An air tool with a soft aluminium grip needs a durable hose connection at the grip's heel. Measure depths from the seat face in the grip.
- Hose side: a 1/4-18 NPT male fitting, often changed, tightened with a spanner.
- Grip side: an 18.3 mm smooth bore for the first 1.5 mm, its mouth coned out to 18.8 mm over 0.43 mm, then an M18x1 female thread to 11.5 mm. The seat is spot-faced 25 mm across, and nothing of the grip stands out past it.
- A round strainer, 16.8 mm across and 4 mm thick, lies on the floor at 14 mm and has to be kept there.
- No leak at 6.2 bar, and the part must not turn with the hose fitting.
- Air must pass freely through the middle.
- 1,000 pieces a year.

A taper pipe thread wedges its socket open each time it is tightened, so it belongs in steel and not in the grip. Free-cutting bar suits a part that is all turning and threads; it is blackened afterwards.

The 22 mm flange lands on the seat face. Right behind it a 16.7 mm groove, 1.5 mm wide, holds an O-ring of 1 mm cord in the 18.3 mm bore. The gap is 0.8 mm, so the ring is squeezed by a fifth. The groove doubles as run-out for the M18x1 thread. Between groove and pipe thread about 1.5 mm of steel remains.

The threaded end reaches 10 mm deep, exactly to the strainer, and traps it. The pipe thread is 11.5 mm long with a run-out behind it, in an 11.1 mm core that stays open for the air. Two flats, 19 mm across, let a second spanner hold the bushing while the hose fitting is turned. They are 6 mm long, between a 3 mm rim and the grip, so this must be a thin spanner, 5 mm at most; a common one is too thick.

The model, in FreeCAD:

```python
"""Inlet bushing, along z from its hose end. The grip's seat face is at z = 9, and depths in the grip run on from there."""

import FreeCAD as App
import Part
from FreeCAD import Vector


def steps(*parts, start=0):
    """A turned outline (z, diameter) from steps (diameter, length) and cones (from, to, length)."""
    points = []
    for *sizes, length in parts:
        points += [(start, sizes[0]), (start := round(start + length, 3), sizes[-1])]
    return list(dict.fromkeys(points))


FINE_THREAD = 18
SEAL_ROOT = 16.7
RELIEF = 1.5
INLET_D = 22
INLET_L = 9
INLET_FLATS = 19
INLET_RIM = 3
INLET = steps((INLET_D - 2, INLET_D, 1), (INLET_D, INLET_L - 1), (SEAL_ROOT, RELIEF), (FINE_THREAD, 7.9), (FINE_THREAD, 16.8, 0.6))
NPT_D = 13.72
NPT_CORE = 11.1
NPT_L = 11.5
INLET_BORE = steps((NPT_D, NPT_L), (12.5, 2.5), (NPT_CORE, 5))  # thread, run-out and core


def half(outside, inside):
    """The half section of a turned piece."""
    points = [Vector(d / 2, 0, z) for z, d in outside + inside[::-1]]
    return Part.Face(Part.makePolygon(points + points[:1]))


blank = half(INLET, INLET_BORE).revolve(Vector(0, 0, 0), Vector(0, 0, 1), 360)
across = INLET_FLATS
length = INLET_L
start = INLET_RIM

piece = blank
for x in (across, -across):
    piece = piece.cut(Part.makeBox(across, across, length, Vector(x - across / 2, -across / 2, start)))

result = piece
Part.show(result)
```
